Each end of a robot's gas spring swings on a pin held between two cast ears; with two pins per robot, that makes 600 a year. Measure from the machined seat sunk in the outer ear. Behind the seat a 52 mm H7 bore runs 18 mm through that ear. A needle bearing with a 40 mm bore, 40 mm wide, is centred at 66 mm, and a spacer fills the room from it to 122 mm. There a 40 mm H7 bore starts in the inner ear, which may be blind at 144 mm. The seat is 86 mm across and has four M6 threads on a 65 mm circle. A cap leaves 8 mm of height above it, and 14 mm within a 76 mm circle. The spring pushes with up to 33 kN. The pin must come out from the outer side when a spring is changed.

Only the outer side is open, so the pin is stepped and goes in from there: 52 mm in the outer ear, 40 mm through the bearing and the inner ear. The shoulder between the steps holds the bearing against its spacer with 0.3 mm of end play.

The ears carry the pin at about 9 and 132 mm. Bending under the bearing is 33 × 57 × 66 / 123 = 1010 N m, or 160 MPa in the 40 mm section. 42CrMo4 bears that with room for shocks. The pin is turned, induction hardened and ground, with 0.04 mm of play in its bores. It ends at 142 mm, which gives about 20 mm of support in the inner ear at 19 MPa.

The head is 76 mm across and 6 mm thick. With M6 heads on it the stack is 12 mm, under the cap's 14. Four screws keep the pin from turning or creeping out. An M10 thread in the middle takes a puller.

The model, in CadQuery:

```python
"""Spring pin. Pivot of the gas spring.

The head's underside lies on the seat at z = 0, and z points outward, so the brief's depths are negative here.
SPRING_Y (the bearing's middle), PIN_SEAT and PIN_END are places across the robot, from its middle plane; they rise inward.
"""

import cadquery as cq

LEAD_IN = 1  # chamfer of seats and spigots
PLAY = 0.04
PITCH = {10: 1.5}  # ISO 261, coarse
CLEAR = {6: 6.6}  # ISO 273, medium
SPRING_Y = -150
PIN, PIN_BODY, PIN_HEAD, PIN_HEAD_THICK, PIN_SEAT, PIN_END, PIN_CIRCLE = 40, 52, 76, 6, -216, -74, 65
END_PLAY = 0.3
EYE_WIDE = 40

PIN_SHOULDER = PIN_SEAT - SPRING_Y + EYE_WIDE / 2 + END_PLAY

head = cq.Workplane("XY").circle(PIN_HEAD / 2).extrude(PIN_HEAD_THICK).edges("%CIRCLE").chamfer(LEAD_IN)
body = cq.Workplane("XY").circle((PIN_BODY - PLAY) / 2).extrude(PIN_SHOULDER).faces("<Z").edges().chamfer(LEAD_IN)
shank = (
    cq.Workplane("XY", origin=(0, 0, PIN_SHOULDER))
    .circle((PIN - PLAY) / 2)
    .extrude(PIN_SEAT - PIN_END - PIN_SHOULDER)
    .faces("<Z").edges().chamfer(LEAD_IN)
)
pin = head.union(body).union(shank)

# Screw holes
pin = (
    pin.faces(">Z").workplane(origin=(0, 0, 0))
    .polarArray(PIN_CIRCLE / 2, 45, 360, 4)
    .hole(CLEAR[6], PIN_HEAD_THICK + 1)
)

# Puller thread: "tap" (to depth, drilled three pitches further)
pin = (
    pin.faces(">Z").workplane(origin=(0, 0, 0))
    .cboreHole(10 - PITCH[10], 10, 15, depth=15 + 3 * PITCH[10])
)

result = pin
```
